Where a servo's flat lead leaves its case, something has to keep hand tugs and bending off the solder joints inside. The lead is three wires side by side, 3.9 x 1.3 mm; it passes through the middle of a notch 5.6 mm wide and 3.3 high in an end wall 1.4 mm thick, which is open at the top until the next case piece closes it. Taking the wall's outer face as zero, a circuit board's edge lies 2.8 mm inside, and up to 7 mm outside is free; dust should stay out, and 200,000 a year are needed.

The part is a soft plug that the case squeezes when it closes. Its neck is 5.9 x 3.7 mm in a notch of 5.6 x 3.3, so the 1.2 mm of material above and below the wires is pressed together by a sixth and grips the lead. The same squeeze seals the notch against dust.

A flange of 7.4 x 4.5 mm, 1 mm thick, bears on the inside of the wall and takes the tug; it ends 0.3 mm short of the board. Outside, a tail 5 mm long tapers from 6.2 x 3.9 to 5.6 x 3.3 mm and spreads the bend. TPE is soft enough for all this and moulds quickly, with a side core forming the slot for the wires.

The model, in build123d:

```python
"""Strain relief. Along X, from the outer face of the case's end wall."""

from build123d import *

EDGE = 0.3
LOWER_SEAM = 6.8
LIP_SETBACK = 0.65
LIP_PLAY = 0.1
LIP_THICK = 0.65
LIP_INSIDE = LIP_SETBACK + LIP_PLAY + LIP_THICK
WIRE_D, LEAD_Z = 1.3, 5.15
RELIEF_LENGTH, RELIEF_ROOT, RELIEF_TIP = 5, (6.2, 3.9), (5.6, 3.3)
NOTCH = (5.6, 2 * (LOWER_SEAM - LEAD_Z))
RELIEF_NECK = (NOTCH[0] + 0.3, NOTCH[1] + 0.4)  # the notch squeezes its wall by a sixth, onto the lead
RELIEF_FLANGE, RELIEF_FLANGE_THICK = (7.4, 4.5), 1

neck = LIP_INSIDE + LIP_PLAY
with BuildPart() as relief:
    for x, size in ((0, RELIEF_ROOT), (RELIEF_LENGTH, RELIEF_TIP)):
        with BuildSketch(Plane.YZ.offset(x)):
            RectangleRounded(*size, EDGE)
    loft(ruled=True)
    Box(neck, *RELIEF_NECK, align=(Align.MAX, Align.CENTER, Align.CENTER))
    with BuildSketch(Plane.YZ.offset(-neck)):
        RectangleRounded(*RELIEF_FLANGE, EDGE)
    extrude(amount=-RELIEF_FLANGE_THICK)
    with BuildSketch(Plane.YZ):
        SlotOverall(3 * WIRE_D, WIRE_D)
    extrude(amount=RELIEF_LENGTH, both=True, mode=Mode.SUBTRACT)

result = relief.part
```
